A removable lid is needed over the coil of a hard drive's head actuator, to carry the upper magnet and complete the flux path. From the pivot axis, with heights from the lid's underside, it rests on a steel leg at (−19.3, −11.4) and on two 3 mm posts at (3.7, −16.1) and (−22.0, 4.6), whose 2 mm spigots rise 1.2. The magnet covers radius 11.2 to 18.4 over 106° about 215.4°, and pulls downwards with about 30 N. A soft stop pin, 3.26 mm across with a head 5.2 wide and 1.0 high, passes through at (−14.8, 8.2). The drive's cover lies 2.8 up. The actuator's comb rises past the lid's inner edge to 2.4; its flat back, 4.9 from the axis and with corners at radius 9.0, faces 193.4° when parked and 237.4° at full swing. It must survive 300 g for 1 ms, and keep below 1.8 T. Low cost counts at 2,000,000 a year.

The magnet already pulls the lid down, and its centre lies inside the triangle of leg and posts. So the lid needs no screws, only something to stop it from sliding and turning. One spigot enters a 2.1 mm through hole, the other a blind hole 1.4 deep.

At 300 g, lid and magnet weigh about 11 g × 300 × 9.81 = 32 N, roughly the pull. The lid may lift for an instant, but 1.2 mm of spigot should keep it in place until it seats again.

It is stamped from DC01 steel, 2 mm thick, and nickel-plated. I estimate 1.75 T in it, close to the limit, so a thinner sheet won't do.

The stop pin gets a 3.2 mm hole, which grips it. A recess 7 mm across and 0.4 deep is milled round it. Without that, the pin's head would reach 3.0 and hit the cover at 2.8. The top also has a milled step and two bevelled edges.

The model, in OpenSCAD:

```openscad
/*
Upper yoke, the lid. x and y run from the middle of the drive's plug end, so the pivot axis is at PIVOT; z = 0 is the lid's underside.
*/

$fn = 96;
eps = 0.01;

PIVOT = [-7.6, -77];
PARKED = 13.4;
SWING = 44;
FORK_HALF = 9.8;
YOKE_T = 2;
KEY_POST = [-29.6, -72.4];  // a second post, in a blind hole, keeps the upper yoke from swivelling
KEY_DEPTH = 1.4;
// x, y, corner radius
UPPER_YOKE = [[-31.4, -70.3, 1], [-31.4, -82, 1], [-25.2, -92.8, 1], [-20.6, -92.7, 2.2], [-19.8, -98, 1.5],
              [-0.9, -98, 1], [-0.9, -87.4, 1], [-4.6, -87.4, 1], [-5.6, -88, 1], [-9, -88, 3], [-12.3, -85.3, 3],
              [-13.1, -80.4, 3], [-17.3, -77.3, 2], [-17.3, -69.3, 1], [-19.3, -69.3, 0.5], [-19.3, -66, 1.5],
              [-25.5, -66, 1.5], [-26.3, -70.3, 1]];
YOKE_PILOT = [-28.2, -76.2];
YOKE_PILOT_D = 2.4;
DIMPLES = [[-27.4, -82.6], [-17.2, -95.4]];
DIMPLE_D = 2;
DIMPLE_H = 0.4;
YOKE_STEP = 0.4;  // milled, not coined
YOKE_STEP_LINE = [[-6.9, -87], [-10.3, -99]];
YOKE_RECESS_D = 7;
YOKE_BEVELS = [[UPPER_YOKE[1], UPPER_YOKE[2], 0.6],
               [UPPER_YOKE[5], UPPER_YOKE[6], 0.9]];  // an edge's two ends, and how far under the top face
STOP_D = 3.2;
SPIGOT_D = 2;
SLEEVE_D = 4;

function polar(r, angle, centre = [0, 0]) = centre + r * [cos(angle), sin(angle)];

// Where a point lies that is given about the pivot, with x turned to this angle.
function swung(x, y, angle = PARKED) = polar(y, angle + 90, polar(x, angle, PIVOT));

OUTER_STOP = swung(-12.5, FORK_HALF + STOP_D / 2);
INNER_STOP = swung(-11.6, -FORK_HALF - SLEEVE_D / 2, PARKED + SWING);

function xy(corner) = [corner.x, corner.y];
function unit(v) = v / norm(v);

// The arc that rounds corner p between its neighbours a and b.
function fillet(a, p, b, r, steps = 24) =
    let (u = unit(a - p),
         v = unit(b - p),
         half = acos(u * v) / 2,
         inward = unit(u + v),
         centre = p + inward * r / sin(half),
         middle = atan2(-inward.y, -inward.x),
         sweep = sign(cross(u, v)) * (90 - half))
    [for (i = [0 : steps]) polar(r, middle + sweep * (1 - 2 * i / steps), centre)];

module rounded_polygon(corners) {
    n = len(corners);
    polygon([for (i = [0 : n - 1])
        each fillet(xy(corners[(i + n - 1) % n]), xy(corners[i]), xy(corners[(i + 1) % n]), corners[i][2])]);
}

module bevel(start, end, depth) {
    along = end - start;
    translate([each (start + end) / 2, YOKE_T])
        rotate([0, 90, atan2(along.y, along.x)])
            cylinder(r = depth, h = 16, center = true, $fn = 4);
}

difference() {
    union() {
        linear_extrude(YOKE_T) rounded_polygon(UPPER_YOKE);

        // half-shears
        for (p = DIMPLES)
            translate([p.x, p.y, -DIMPLE_H]) cylinder(d = DIMPLE_D, h = DIMPLE_H + eps);
    }

    for (hole = [[YOKE_PILOT, YOKE_PILOT_D], [INNER_STOP, SPIGOT_D + 0.1], [OUTER_STOP, STOP_D]])
        translate([hole[0].x, hole[0].y, -eps]) cylinder(d = hole[1], h = YOKE_T + 2 * eps);

    for (p = DIMPLES)
        translate([p.x, p.y, YOKE_T - DIMPLE_H]) cylinder(d = DIMPLE_D, h = DIMPLE_H + eps);

    translate([0, 0, YOKE_T - YOKE_STEP]) linear_extrude(YOKE_STEP + eps) {
        polygon([each YOKE_STEP_LINE, [0, YOKE_STEP_LINE[1].y], [0, YOKE_STEP_LINE[0].y]]);
        translate(OUTER_STOP) circle(d = YOKE_RECESS_D);
    }

    translate([KEY_POST.x, KEY_POST.y, -eps]) cylinder(d = SPIGOT_D + 0.1, h = KEY_DEPTH + eps);

    for (b = YOKE_BEVELS)
        bevel(xy(b[0]), xy(b[1]), b[2]);
}
```
